- Keeps a robot's battery from sliding on the floor of its tray. Straps hold it down from above.
- Datum: the battery's middle, on the tray's floor; forwards is plus.
- Battery: 180 mm wide, 150 long, 8.5 kg, edges chamfered 3 mm. It stands on a 3 mm rubber mat and lifts straight out.
- Cable sockets at the sides leave 187 mm between them.
- On the floor, the axle blocks' domed screw heads, 10.5 mm across and 3.3 mm high, leave only 184.5 mm between them at +5 and +39 mm.
- Other units begin at -91 and +87 mm.
- Under the 3 mm floor, a steel channel covers everything behind -3 mm; ahead of that the underside is open to tools, except for an axle from +12 to +32 mm and its blocks, which begin 80 mm from the centre line.
- Push: up to 90 N, in a brake stop on a slope.
- Dry inside. Five a year.

A shallow tray of 2 mm 5052, cut flat with four sides bent up, holds the battery all round. Inside it is 182 x 152 mm, 1 mm of play per side, and outside 186 mm, which just passes the cable sockets. The bends, with an outside radius of 4 mm, clear the domed screw heads on the floor by about 0.6 mm; a square lower edge would hit them.

The sides are 25 mm high. Mat and chamfer take up the lowest part, and the battery's straight side still bears on 17 mm. Even if 90 N acted at the top edge of one of the narrower sides, 148 mm wide, the bend would see only about 21 MPa. The corners stay open, so the sides fold without welding.

Four 4.5 mm holes lie at +5 and +55 mm, all ahead of the channel and clear of the axle, so their nuts can be reached. The screw heads disappear in holes in the mat.

CAD program (CadQuery, mm):

```python
"""Battery pan."""

import cadquery as cq

SIDES = (1, -1)
CLEAR = {3: 3.4, 4: 4.5, 5: 5.5, 6: 6.6, 8: 9}  # ISO 273 medium
BATTERY = (180, 150, 170)
PAN_THICK, PAN_HIGH, PAN_SCREWS = 2, 25, [(side * 60, y) for side in SIDES for y in (5, 55)]  # the screws' places count from the battery's middle


def channel(wide, long, thick, radius):
    """A sheet bent up at both sides, along y, from its outside width and its inside radius."""
    outside = (
        cq.Workplane("XY")
        .box(wide, long, PAN_HIGH, centered=(True, True, False))
        .edges("<Z and |Y")
        .fillet(radius + thick)
    )
    inside = (
        cq.Workplane("XY", origin=(0, 0, thick))
        .box(wide - 2 * thick, long, PAN_HIGH, centered=(True, True, False))
        .edges("<Z and |Y")
        .fillet(radius)
    )
    return outside.cut(inside)


t = PAN_THICK
x, y = (size + 2 + 2 * t for size in BATTERY[:2])
pan = channel(x, y - 4 * t, t, t).union(
    channel(y, x - 4 * t, t, t).rotate((0, 0, 0), (0, 0, 1), 90)
)
screws = cq.Workplane("XY").pushPoints(PAN_SCREWS).circle(CLEAR[4] / 2).extrude(t)

result = pan.cut(screws)
```
